Needed: the piece that closes the ring-shaped opening between a steel collar and the fixed end of a bellows, in a vacuum interrupter. 6,000 a year.

Datum is a ledge in the collar, facing up. The ledge runs from 72.9 mm to 81 mm across, inside an 81 mm bore. The bellows hangs below datum. It ends in a straight cuff with a 49 mm bore, 4 mm long; its folds are 62 mm across.

A plastic sleeve, 46 mm across at this height, passes down through the middle and must not touch. Plastic hooks come down to 2 mm above datum.

Below is vacuum, above is air at 0.1 MPa. The bellows adds a push or pull of up to about 140 N. The joints must stay gas-tight for 20 years after assembly at about 800 °C.

Between the sleeve at 46 mm and the cuff at 49 mm there is room for one thin wall only. That settles 1 mm sheet, and 304L matches the collar and stays stiff after the furnace.

I stamp a washer and flange its eye down into a neck. The neck is 48.9 mm outside, which leaves 0.05 mm all round for braze filler under the cuff, and 46.9 mm inside, which clears the sleeve by about 0.45 mm all round. It reaches 5 mm below the washer, and the last 3.5 mm are straight, for the cuff. The bend's inside radius is 1.5 mm.

The washer is 80.8 mm across. It drops into the 81 mm bore and rests on nearly 4 mm of ledge, where it is brazed. Air pressure presses it onto that ledge. Its top stays 1 mm below the hooks. The whole piece is nickel plated, so that the filler wets it.

CAD program (build123d, mm):

```python
"""Bellows cover."""

from build123d import *

BRAZE_GAP = 0.1  # room for the filler
PLAY = 0.2  # at punched and moulded faces
COVER_SEAT_D = 81
COVER_T = 1
COVER_D = COVER_SEAT_D - PLAY
BELLOWS_BORE = 49
NECK_L = 5
NECK_R = 1.5
NECK_D = BELLOWS_BORE - BRAZE_GAP
COVER = [(NECK_D / 2, -NECK_L), (NECK_D / 2, 0, NECK_R), (COVER_D / 2, 0)]


def outline(rows):
    """A line through the rows, rounded where a row has a radius."""
    with BuildLine(mode=Mode.PRIVATE) as line:
        FilletPolyline([row[:2] for row in rows], radius=[row[2] if row[2:] else 0 for row in rows[1:-1]])
    return line.wire()


rows = COVER
thickness = COVER_T

face = outline(rows)
with BuildPart() as ring:
    with BuildSketch(Plane.XZ):
        make_face(face.offset_2d(thickness, side=Side.LEFT).edges())
    revolve(axis=Axis.Z)

result = ring.part
```
